Needed: 1,800 gears a year, three to a robot joint reducer, each driving a crankshaft with up to 107 Nm in grease. The gear turns at half the speed of a 36-tooth sun, module 1.5, 20 degrees, at 81 mm centre distance. Starting from the rear face of the crank's bearing, the small end of a 33206 taper roller bearing's inner ring, which the gear must touch, the crank has an 18-tooth external spline, module 1.5 and 25 degrees, from 12 mm on, and a circlip groove at 28 mm to hold the gear. A fixed ring of 50 mm bore surrounds the first 4 mm, a carrier with a 62 mm bore round the crank ends at 15 mm, the sun's teeth span 15 to 29 mm, and a cover stands at 34 mm. There must be no play on the spline, all three cranks must stay in phase, and the gear must come off for service.

Half speed means 72 teeth. That is four to each spline tooth, so the gear is in time with its crank in any of the 18 positions, and the fitter can't get it wrong.

The tooth force is 107 / 0.054 = 1.98 kN. On a 12 mm face it bends the root by about 260 MPa, which case-hardened 16MnCr5 takes. The blank is turned from a sawn slug, the spline broached, and the teeth hobbed on a splined arbor that keeps the two in time. They are not ground after hardening.

A 36 mm hub reaches through the 50 mm ring to the bearing; its face is ground. The small end of a 33206 allows a shoulder of 36 mm at most: a 38 mm hub would be 2 mm too large there and could rub on the bearing's cage. The hub keeps the 36 mm over its whole length, which saves a step and leaves 3.3 mm of wall round the spline. The toothed rim starts at 16 mm, 1 mm clear of the carrier. The spline is 0.02 mm tight, a press fit, so no play starts there. With only 1 mm behind the rim a puller can't get round it, so two 12 mm holes in the web let its claws through into the carrier's 62 mm bore, where they have 12 mm of depth to turn and hook behind the web.

CAD program (FreeCAD, mm):

```python
"""Planet gear. z is the depth behind the reducer's output face: the bearing's rear face, from which the brief measures, is at z = 121."""

import math
import FreeCAD as App
import Part
from FreeCAD import Vector

BREAK = 0.5  # usual chamfer of a turned edge
DISC_ROOM = 20
MIDDLE = 74  # where the reducer's two cycloid discs meet, in front of the bearing
DISCS_BACK = MIDDLE + DISC_ROOM
WASHER_T = 2
ROOM_BACK = DISCS_BACK + WASHER_T
MODULE = 1.5
PLANET_TEETH = 72
PRESSURE = 20
BACKLASH = 0.05
PLANET_D = MODULE * (PLANET_TEETH + 2)
PLANET_FRONT, PLANET_BACK, PLANET_HUB_D = 137, 149, 36  # the hub is the largest shoulder that the 33206's small end allows, clear of its cage
PULLER_D, PULLER_R, PULLER_ANGLES = 12, 28, (90, 270)  # holes in the planet for a puller's claws
SPLINE_TEETH = PLANET_TEETH // 4  # four gear teeth to each spline tooth: a planet is in time with its crank whichever way it goes on
SPLINE_MODULE, SPLINE_PRESSURE, SPLINE_TIGHT = 1.5, 25, 0.02
SPLINE_BORE = 25
SPLINE_MAJOR = 29.4
CRANK_BEARING = dict(bore=30, od=62, width=25, cone=25, cup=19.5, roller=7.5, rollers=16, angle=14, lean=12)  # 33206
PLANET_HUB = ROOM_BACK + CRANK_BEARING["cone"]
PLANET = [
    (SPLINE_BORE, PLANET_HUB, BREAK), (PLANET_HUB_D, PLANET_HUB, BREAK), (PLANET_HUB_D, PLANET_FRONT, -2), (PLANET_D, PLANET_FRONT, BREAK),
    (PLANET_D, PLANET_BACK, BREAK), (SPLINE_BORE, PLANET_BACK, BREAK)]


def polar(radius, angle, z=0):
    return Vector(radius * math.cos(math.radians(angle)), radius * math.sin(math.radians(angle)), z)


def around(radius, angles, z=0):
    return [polar(radius, a, z) for a in angles]


def half_section(corners):
    """The face to revolve about z, with its chamfers and radii."""
    points = [Vector(d / 2, 0, z) for d, z, edge in corners]
    edges = []
    for i, (d, z, edge) in enumerate(corners):
        following = (i + 1) % len(corners)
        corner = points[i]
        back = (points[i - 1] - corner).normalize()
        on = (points[following] - corner).normalize()
        size = abs(edge)
        start, end = corner + back * size, corner + on * size
        if edge > 0:
            edges.append(Part.LineSegment(start, end).toShape())
        else:  # the corners are all square
            middle = corner + (back + on) * (size * (1 - math.sqrt(0.5)))
            edges.append(Part.Arc(start, middle, end).toShape())
        edges.append(Part.LineSegment(end, points[following] - on * abs(corners[following][2])).toShape())
    return Part.Face(Part.Wire(edges))


def polar_copies(line, count):
    return [edge.rotated(Vector(0, 0, 0), Vector(0, 0, 1), k * 360 / count) for k in range(count) for edge in line]


def involute_outline(module, teeth, pressure, root_d, tip_d, thin):
    """Involute teeth, the first on +x, thinned by so much on the pitch circle."""
    pitch = module * teeth / 2
    base = pitch * math.cos(math.radians(pressure))

    def half_angle(r):
        lean, at_pitch = math.acos(base / r), math.radians(pressure)
        return math.degrees((math.pi * module / 2 - thin) / (2 * pitch) + math.tan(at_pitch) - at_pitch - math.tan(lean) + lean)

    def spline(points):
        curve = Part.BSplineCurve()
        curve.interpolate(points)
        return curve.toShape()

    foot = max(root_d / 2 + module / 6, base)
    flank = [(r, half_angle(r)) for r in (foot + (tip_d / 2 - foot) * k / 4 for k in range(5))]
    step = 360 / teeth
    tooth = [
        spline([polar(r, -half) for r, half in flank]),
        Part.Arc(polar(tip_d / 2, -flank[-1][1]), polar(tip_d / 2, 0), polar(tip_d / 2, flank[-1][1])).toShape(),
        spline([polar(r, half) for r, half in reversed(flank)]),
        Part.Arc(polar(foot, flank[0][1]), polar(root_d / 2, step / 2), polar(foot, step - flank[0][1])).toShape(),
    ]
    return Part.Face(Part.Wire(polar_copies(tooth, teeth)))


def gap_outline(module, teeth, pressure, blank_d, thin):
    """What a hob takes out of a blank."""
    disc = Part.Face(Part.Wire(Part.Circle(Vector(0, 0, 0), Vector(0, 0, 1), blank_d / 2 + module).toShape()))
    return disc.cut(involute_outline(module, teeth, pressure, module * (teeth - 2.5), blank_d + module / 5, thin)).Faces[0]


def spline_bore_outline():
    return involute_outline(SPLINE_MODULE, SPLINE_TEETH, SPLINE_PRESSURE, SPLINE_BORE - 0.6, SPLINE_MAJOR, SPLINE_TIGHT)


planet = half_section(PLANET).revolve(Vector(0, 0, 0), Vector(0, 0, 1), 360)
planet.rotate(Vector(0, 0, 0), Vector(0, 0, 1), 180 / PLANET_TEETH)  # the blank's seam falls in a gap, not on a tooth

gaps = gap_outline(MODULE, PLANET_TEETH, PRESSURE, PLANET_D, BACKLASH)
gaps.translate(Vector(0, 0, PLANET_FRONT))
planet = planet.cut(gaps.extrude(Vector(0, 0, PLANET_BACK - PLANET_FRONT)))

spline_bore = spline_bore_outline()
spline_bore.translate(Vector(0, 0, PLANET_HUB))
planet = planet.cut(spline_bore.extrude(Vector(0, 0, PLANET_BACK - PLANET_HUB)))

for place in around(PULLER_R, PULLER_ANGLES, PLANET_FRONT):
    planet = planet.cut(Part.makeCylinder(PULLER_D / 2, PLANET_BACK - PLANET_FRONT, place))

result = planet
Part.show(result)
```
